- Keeps the two cheeks of a crawler's lifting arm at their distance, near the rear end of the arm's top web.
- The arm is a channel of 2 mm steel, 60 mm wide inside, open underneath.
- Datum: the arm's pivot; x along the arm, z up from it. The top web starts at x 28, and its underside is at z 33.
- Each cheek has a 3.4 mm hole at x 32, z 24, for an M3 × 8 button screw from outside.
- Side force between the cheeks: about 20 N, from the brushes touching a duct wall.
- Dust and washing. 400 a year.

The load is tiny, so the thread decides the size: an M3 in 8 mm bar leaves 2.5 mm of wall. The 8 mm bar also stays 5 mm clear of the web above it. I use bright 6061 bar as it comes, so only the ends are faced, chamfered and tapped.

The length is 59.5 mm, half a millimetre under the channel's inside. It then goes in from below between coated cheeks even if the bends came out slightly narrow, and the screws draw the cheeks onto its ends.

The threads are 9 mm deep. An M3 × 8 screw loses 2 mm in the cheek, so it can't reach the bottom before it clamps.

The part in FreeCAD (millimetres):

```python
"""Rear tie, drawn along z about its middle; in the arm it lies crosswise, with its axis at x 32, z 24."""

import FreeCAD as App
import Part
from FreeCAD import Vector

LEAD = 0.5  # lead-in chamfer of bores, spigots and shaft ends
PITCH = {3: 0.5, 4: 0.7, 5: 0.8, 6: 1}  # ISO 261
ARM_W = 64
ARM_T = 2
ARM_INSIDE = ARM_W - 2 * ARM_T
REAR_TIE_D = 8
REAR_TIE_TAP = 9
REAR_TIE_PLAY = 0.5


def tapped(d, depth, spare=3):
    """A blind thread down -z, and its core hole some spare pitches deeper."""
    core, deep = d - PITCH[d], depth + spare * PITCH[d]
    thread_bore = Part.makeCylinder(d / 2, depth, Vector(0, 0, -depth))
    core_bore = Part.makeCylinder(core / 2, deep - depth, Vector(0, 0, -deep))
    tip = Part.makeCone(0, core / 2, 0.3 * core, Vector(0, 0, -deep - 0.3 * core))
    return thread_bore.multiFuse([core_bore, tip])


d = REAR_TIE_D
length = ARM_INSIDE - REAR_TIE_PLAY
thread = 3
depth = REAR_TIE_TAP

pin = Part.makeCylinder(d / 2, length, Vector(0, 0, -length / 2))
pin = pin.makeChamfer(LEAD, [e for e in pin.Edges if isinstance(e.Curve, Part.Circle)])

hole = tapped(thread, depth)
top_hole = hole.translated(Vector(0, 0, length / 2))
bottom_hole = hole.rotated(Vector(0, 0, 0), Vector(1, 0, 0), 180).translated(Vector(0, 0, -length / 2))

result = pin.cut([top_hole, bottom_hole])
Part.show(result)
```
